On each side of a breaker's racking carriage, a latch ties the breaker to the carriage. We need the pivot on which that latch swings.

- Carriage: steel sheet 3 thick, with a hole of 8. Its outer face is the datum.
- Latch: steel sheet 3 thick, bore 8, lying from 3.5 to 6.5 outside the datum. It swings 10° by hand and falls back by its own weight, so it must turn freely without wobbling.
- Load: racking takes 1.2 kN, across the pivot. The two latches may not share it evenly, so allow for all of it on one.
- Room: a fixed side plate 18.5 outside the datum, and 1.5 free behind the carriage sheet, where a block on the breaker slides past.
- The latch must be removable; the pivot need not be.
- Yearly need: 4,000, for indoor use.

Only the latch has to come off, so the pivot can be permanent. I turn it from S235 and rivet it: an 8 mm spigot through the carriage, spread to 10 x 1 behind. Welding would put heat into a finished sheet.

A 12 mm shoulder, 3.4 long, stands on the carriage and holds the latch off it. The journal is 7.95 in the 8 mm bore and 3.2 long for a 3 mm latch, so the latch drops freely but has only 0.2 of end play. Beyond it a groove of 6 takes an E-clip, which lets the latch be removed.

The full 1.2 kN acts at the latch's middle, 5 mm from the carriage. That gives 6 N m on the 8 mm spigot, or 119 MPa, half the yield of S235. The stud ends 9 mm outside the carriage, well short of the side plate.

The part in OpenSCAD (millimetres):

```openscad
// Latch stud.

$fn = 96;

PLAY = 0.2;  // end play of the latch
RUN = 0.05;  // off the pin's diameter, so that the latch turns on it
E_CLIP = [6, 0.7];  // for a shaft of 8: groove, thickness
RIVET_HEAD = [2, 1];  // how much wider than its spigot a riveted end is, and how high
CARRIAGE_X = [152.5, 155.5];
LATCH_X = [159, 162];

d = 8;  // spigot and pin
shoulder = 12;

function span(pair) = pair[1] - pair[0];

// Length of the first n steps.
function length_of(steps, n) = n == 0 ? 0 : steps[n - 1][1] + length_of(steps, n - 1);

// Half the section of a turned piece, from steps [diameter, length], with both ends chamfered.
module stepped(steps, start = 0, edge = 0.3) {
    points = [
        for (i = [0 : len(steps) - 1], end = [0, 1])
            [steps[i][0] / 2, start + length_of(steps, i + end)]
    ];
    first = points[0][0];
    last = points[len(points) - 1][0];
    z = points[len(points) - 1][1];
    polygon([
        [0, start],
        [first - edge, start],
        [first, start + edge],
        for (i = [1 : len(points) - 2]) points[i],
        [last, z - edge],
        [last - edge, z],
        [0, z]
    ]);
}

// The groove for an E-clip and the end of the pin beyond it.
function clip_end(d) = [[E_CLIP[0], E_CLIP[1] + 0.05], [d - RUN, d / 5]];

// Its shoulder stands on a plate at z = 0; its spigot is spread behind the plate.
module riveted_pin(spigot, plate, steps) {
    wider = RIVET_HEAD[0];
    high = RIVET_HEAD[1];
    rotate_extrude()
        stepped(concat([[spigot + wider, high], [spigot, plate]], steps), start = -plate - high);
}

riveted_pin(d, span(CARRIAGE_X), concat(
    [
        [shoulder, LATCH_X[0] - CARRIAGE_X[1] - PLAY / 2],
        [d - RUN, span(LATCH_X) + PLAY]
    ],
    clip_end(d)
));
```
